The thin, curved back cover of a robot needs two firm fixing points on the frame behind it. The frame offers a flat steel plate, 5 mm thick, with two M4 threads 170 mm apart. Measured from the plate's face, the cover's inner skin lies about 103 mm away at the threads and about 112 mm midway. Between the threads sits a battery 60 mm high, with leads leaving its top, and its case ends 25 mm short of each thread's centre. The cover is put on and taken off from outside, with a long driver through 9 mm holes. This part stays with the cover. Fifty are needed a year.

Two posts reach from the skin down to the plate, joined by a rib so that they stay 170 mm apart and go into the cover as one piece. Their far ends follow the skin's curve with 0.2 mm left for adhesive. Such a shape suits sintered PA12, which needs no tool for 50 pieces.

Each post is 16 mm thick, which leaves 17 mm to the battery's case. It is bored 9 mm almost to its foot. The screw drops down inside and clamps a 4 mm floor against the plate, so tightening it doesn't pull on the skin.

The rib is 10 mm wide and hangs from the skin. Its edge stays 85 mm above the plate, 25 mm clear of the battery, so the leads can pass under it. It also adds bonded length between the posts.

The part in CadQuery (millimetres):

```python
"""Lower back bridge. Two screw posts and a rib, bonded into the back cover.
z points out of the back and starts at the rear face of the frame's spine, on which the 5 mm plate lies:
the plate's outer face, where the posts stand, is at z = 5, and the threads are at x = -85 and 85, y = -100."""

import math
import cadquery as cq

LEAN = 30
SHOULDER_Y, SHOULDER_Z = -19, 441  # where the axes of the two shoulder joints meet
GLUE_LINE = 0.2
SHELL_WALL = 3
SHELL_DRAFT = 3
TORSO = [(170, 6, 215, 258, 3.6, 2.2), (240, -46, 206, 280, 3.2, 2.4), (300, -104, 190, 305, 3, 2.4), (360, -172, 170, 330, 2.9, 2.6), (420, -228, 146, 342, 2.9, 2.8),
         (480, -260, 102, 330, 3, 2.4), (540, -267, 30, 296, 3.1, 2.1), (590, -248, -36, 250, 3.1, 2), (620, -222, -82, 184, 2.9, 2), (638, -160, -128, 44, 2.3, 2)]
SEAM_AHEAD = 18  # the seam of chest and back, before the spine's rear face
SPINE_D = 60
FRAME_T = 10
BLOCK_BACK = 45
CROSS_T = 5
BACK_BOLTS = (85, -100)
CLEAR_M4 = 4.5


def eased(rows, count):
    """Rows at even steps, on curves through the given ones that never overshoot."""
    steps = [math.dist(a[:5], b[:5]) ** 0.7 for a, b in zip(rows, rows[1:])]
    rates = [[(v - u) / h for u, v in zip(a, b)] for a, b, h in zip(rows, rows[1:], steps)]
    slopes = [rates[0], *([2 * p * q / (p + q) if p * q > 0 else 0 for p, q in zip(a, b)] for a, b in zip(rates, rates[1:])), rates[-1]]
    out = []
    for i in range(count):
        s, k = i * sum(steps) / (count - 1), 0
        while k < len(steps) - 1 and s > steps[k]:
            s, k = s - steps[k], k + 1
        t, h = s / steps[k], steps[k]
        out.append([(1 + 2 * t) * (1 - t) ** 2 * a + t * (1 - t) ** 2 * h * p + t * t * (3 - 2 * t) * b + t * t * (t - 1) * h * q
                    for a, b, p, q in zip(rows[k], rows[k + 1], slopes[k], slopes[k + 1])])
    return out


def girth(z, y, depth, width, fullness, count=28):
    """Points round one level section, a superellipse about (0, y, z) with draft on its flanks."""
    points = []
    for k in range(count):
        c, s = math.cos(2 * math.pi * k / count), math.sin(2 * math.pi * k / count)
        size = (abs(c) ** fullness + abs(s) ** fullness) ** (-1 / fullness)
        c, s = c * size, s * size
        wide = width / 2 - abs(s) * depth * math.radians(SHELL_DRAFT)
        points.append(cq.Vector(c * wide, y + s * depth, z))
    return points


def inset(rings, wall):
    """The sections of the room that lies one wall inside these."""
    out = []
    for i, ring in enumerate(rings):
        before, after = rings[max(i - 1, 0)], rings[min(i + 1, len(rings) - 1)]
        normals = [(ring[(k + 1) % len(ring)] - ring[k - 1]).cross(after[k] - before[k]).normalized() for k in range(len(ring))]
        inward = -1 if normals[0].x > 0 else 1
        normals = [n * inward for n in normals]
        rise = wall * sum(n.z for n in normals) / len(ring)
        points = []
        for p, n in zip(ring, normals):
            level = cq.Vector(n.x, n.y, 0)
            shift = (wall - rise * n.z) / max(level.Length, 0.3)
            points.append(p + cq.Vector(0, 0, rise) + level.normalized() * shift)
        out.append(points)
    return out


def sculpt(rings):
    """A smooth solid through rings of points."""
    sections = []
    for ring in rings:
        way = ((ring[1] - ring[-1]) * 8 - ring[2] + ring[-2]) * (1 / 12)
        edge = cq.Edge.makeSpline([*ring, ring[0]], tangents=[way, way * 0.99], parameters=list(range(len(ring) + 1)), scale=False)
        sections.append(cq.Wire.assembleEdges([edge]))
    return cq.Solid.makeLoft(sections)


LEANING = cq.Location((0, SHOULDER_Y, SHOULDER_Z), (1, 0, 0), LEAN)  # z up the spine, y out of the back
FACING = cq.Location((0, SHOULDER_Y, SHOULDER_Z), (1, 0, 0), 90 - LEAN)  # z midway between the arms
SPINE_TOP = FACING * cq.Location((0, 0, BLOCK_BACK - FRAME_T))
SPINE_REAR = (LEANING.inverse * SPINE_TOP).toTuple()[0][1] + SPINE_D / 2
# the spine's rear face: y up the spine, z out of the back
BACK = LEANING * cq.Location((0, SPINE_REAR, 0), (1, 0, 0), 90) * cq.Location((0, 0, 0), (0, 1, 0), 180)
TORSO_SEAM = (BACK * cq.Location((0, 0, -SEAM_AHEAD))).toTuple()[0]


def seam_y(z):
    return TORSO_SEAM[1] + (TORSO_SEAM[2] - z) * math.tan(math.radians(LEAN))


def torso_form(wall):
    """The room one wall inside the back, widest at the seam; only the half behind the seam has the body's true shape."""
    rings = [girth(z, seam_y(z), abs(back - seam_y(z)), width, fullness)
             for z, _, back, width, _, fullness in eased(TORSO, 21)]
    return sculpt(inset(rings, wall))


bolts = [(side * BACK_BOLTS[0], BACK_BOLTS[1]) for side in (1, -1)]
seat = CROSS_T
arch = 90

posts = cq.Workplane("XY", origin=(0, 0, seat)).pushPoints(bolts).circle(8).extrude(200)
rib = cq.Workplane("XY", origin=(0, BACK_BOLTS[1], arch)).box(2 * BACK_BOLTS[0], 10, 100, centered=(True, True, False))
room = cq.Workplane(obj=torso_form(SHELL_WALL + GLUE_LINE).moved(BACK.inverse))

result = (
    posts.union(rib)
    .intersect(room)
    .copyWorkplane(cq.Workplane("XY", origin=(0, 0, seat + 204)))
    .pushPoints(bolts)
    .cboreHole(CLEAR_M4, 9, 200, 204)
)
```
